To change a control transformer between 480 and 240 V, an electrician moves two loose bridges, each joining two neighbouring screw terminals: both stacked on the middle pair, or one on each outer pair. The terminals are M4 screws 13 mm apart, with 9 mm washers over flat plates, and between them stands a 1.8 mm insulating fin; measured outward from the line of the screws, the fin is slotted from 9.6 mm to its end at 15.5 mm, with 2 mm of height above the plates. A bridge carries up to 0.57 A in a closed cabinet at 40 °C, must go in and out with the screws eased but not removed, and may not stand out past the fins; the yearly need is 80,000.

Since the screws stay in, the link is a flat U that slides under both washers from outside. It is blanked from 0.8 mm brass C260 in one stroke, with no bends, and tinned so that the contact faces stay clean.

- **Thickness:** two stacked links take 1.6 of the 2 mm in the fin's slot. At 1 mm each they would fill it.
- **Forks:** open slots 4.4 mm wide pass the M4 screws, with the entry corners rounded to 0.8 mm. Each leg is 9 mm wide, as wide as the washer that presses on it.
- **Middle gap:** 4 mm, which leaves 1.1 mm on each side of the fin.
- **Back:** it runs from 10 to 13.5 mm out from the screws. The forks therefore meet the screws before the back meets the slot's end, and the live edge stays 2 mm inside the fin. Its section is 3.5 x 0.8 = 2.8 mm², so the current density is only 0.57/2.8 = 0.2 A/mm².

The two outer corners are cut off at 45°.

The model, in CadQuery:

```python
"""Voltage link. A flat U that slides under two screws; its back enters the slot in the fin between them."""

import cadquery as cq

SIDES = (-1, 1)
WAY_PITCH = 13
LINK_T, LINK_NOSE, LINK_END, LINK_LEG, LINK_BACK, LINK_FORK, LINK_R = 0.8, 4, 13.5, 9, 3.5, 4.4, 1  # it ends 2 inside the fins
LINK_BEVEL = 7
LINK_LEAD = 0.8

opening = (
    cq.Workplane("XY", origin=(-LINK_NOSE, 0, 0))
    .rect(2 * (LINK_NOSE + LINK_END - LINK_BACK), WAY_PITCH - LINK_LEG)
    .extrude(LINK_T)
    .edges("|Z")
    .fillet(LINK_R)
)
forks = (
    cq.Workplane("XY")
    .pushPoints([(-LINK_NOSE, s * WAY_PITCH / 2) for s in SIDES])
    .slot2D(2 * LINK_NOSE + LINK_FORK, LINK_FORK)
    .extrude(LINK_T)
)

link = (
    cq.Workplane("XY", origin=(-LINK_NOSE, 0, 0))
    .box(LINK_NOSE + LINK_END, WAY_PITCH + LINK_LEG, LINK_T, centered=(False, True, False))
    .edges("|Z and >X")
    .chamfer(LINK_BEVEL)
    .cut(opening)
    .cut(forks)
    .edges("|Z and <X")
    .fillet(LINK_LEAD)
)

result = link
```
